Design the spring that links a circuit board to one blade of an RJ45 plug; a jack has four, so 960,000 a year. It carries 1.5 A.

Heights (z) are from the board's top, y from the jack's front, in mm. The tail goes through a 0.9 hole at y 3.3 in a 1.6 board. A plastic carrier, z 0 to 1, grips the root in a slot 1.34 wide and 0.44 thick. The plug's floor lies overhead, underside z 3.25 (3.45 from y 6.1), and opens behind y 6.7. The plug's blade presses down at y 11.0 and comes to rest between z 4.6 and 5.0. It needs at least 0.98 N, and must meet the spring at 13 to 24°. The free end is kept sideways by a comb slot 0.62 wide, from y 11.8 to 13.2, with its roof at z 6.7.

Contacts on either side, 1.02 away, stay below z 2.4 until y 8.2. Behind that the plug's grooves admit only 0.5 of width.

The spring has to give about 1 mm without setting, so I want a long strip that bends evenly. It is phosphor bronze, 0.4 thick, stamped in a progressive die and gold plated.

From the tail it rises to z 2.95, runs back under the plug's floor and then climbs at 28° to a tip at y 12.9. Pressed, the slope falls into the 13 to 24° band.

The neighbours run lower as far as y 8.2, so the root can be 1.5 wide, tapering to 0.5 there. The highest stress is at the taper's end. I estimate 1.9 N from the lowest blade: 1.9 × 3.2 / (0.5 × 0.4² / 6) = 460 MPa, which hard bronze stands. The highest blade should get just over 1 N. That is a thin margin, to be gauged with real plugs.

Barbs on the root's edges bite into the carrier, and the 0.5 wide tail drops freely into its hole.

CAD program (CadQuery, mm):

```python
"""Long contact."""

from math import cos, radians, sin, tan
import cadquery as cq

JACK_H = 15
JACK_L = 15.7
CARRIER_H = 1
LEG_L = 2
WIRE_W = 0.5
WIRE_T = 0.4
WIRE_R = 0.8
WIRE_SLOPE = 28
WIRE_TIP, WIRE_BARB, WIRE_BARB_Z = 12.9, 0.08, 0.3  # y of the tip, in the comb; a barb on each edge bites into the carrier
CONTACT = [(3.3, 2.95), (6.4, 2.95)]  # corners (y, z) from the tail on
ROOT_Y = CONTACT[0][0]
ROOT_W = 1.5
TAPER_Y = (3.5, 8.2)  # it ends below the plug's grooves


def mirrored(corners):
    """Corners reflected in x = 0, in the opposite order."""
    return [(-x, *rest) for x, *rest in corners[::-1]]


(y1, z1), (y2, z2) = CONTACT
slope = radians(WIRE_SLOPE)
TIP_Z = z2 + (WIRE_TIP - y2) * tan(slope)

# Strip (y, z): up the tail, back under the jack's floor, and up into the plug's way
t = WIRE_T / 2
miter = t * tan(slope / 2)
upper = [
    (y1 - t, -LEG_L),
    (y1 - t, z1 + t),
    (y2 - miter, z2 + t),
    (WIRE_TIP - t * sin(slope), TIP_Z + t * cos(slope)),
]
lower = [
    (y1 + t, -LEG_L),
    (y1 + t, z1 - t),
    (y2 + miter, z2 - t),
    (WIRE_TIP + t * sin(slope), TIP_Z - t * cos(slope)),
]
strip = cq.Workplane("YZ").polyline(upper + lower[::-1]).close().extrude(ROOT_W, both=True)
for (y, z), radius in [
    (upper[1], WIRE_R + WIRE_T),
    (lower[1], WIRE_R),
    (upper[2], WIRE_R),
    (lower[2], WIRE_R + WIRE_T),
]:
    strip = strip.edges("|X").edges(cq.selectors.NearestToPointSelector((0, y, z))).fillet(radius)

# Plan: wide at the root, tapered to the wire's width
half, (wide, narrow) = ROOT_W / 2, TAPER_Y
plan = [(half, 0), (half, wide), (WIRE_W / 2, narrow), (WIRE_W / 2, JACK_L)]
outline = cq.Workplane("XY").polyline(plan + mirrored(plan)).close().extrude(JACK_H, both=True)

# Half width and height, from the tail's point to the carrier's top: tail, lead-in, barb
root_edge = [
    (WIRE_W / 2, -LEG_L),
    (WIRE_W / 2, 0),
    (half, WIRE_BARB_Z),
    (half - WIRE_BARB, WIRE_BARB_Z),
    (half, CARRIER_H),
]
waste = root_edge + [(ROOT_W, CARRIER_H), (ROOT_W, -LEG_L)]
root_cut = (
    cq.Workplane("XZ", origin=(0, ROOT_Y, 0))
    .polyline(waste).close()
    .polyline(mirrored(waste)).close()
    .extrude(WIRE_T, both=True)
)

result = strip.intersect(outline).cut(root_cut)
```
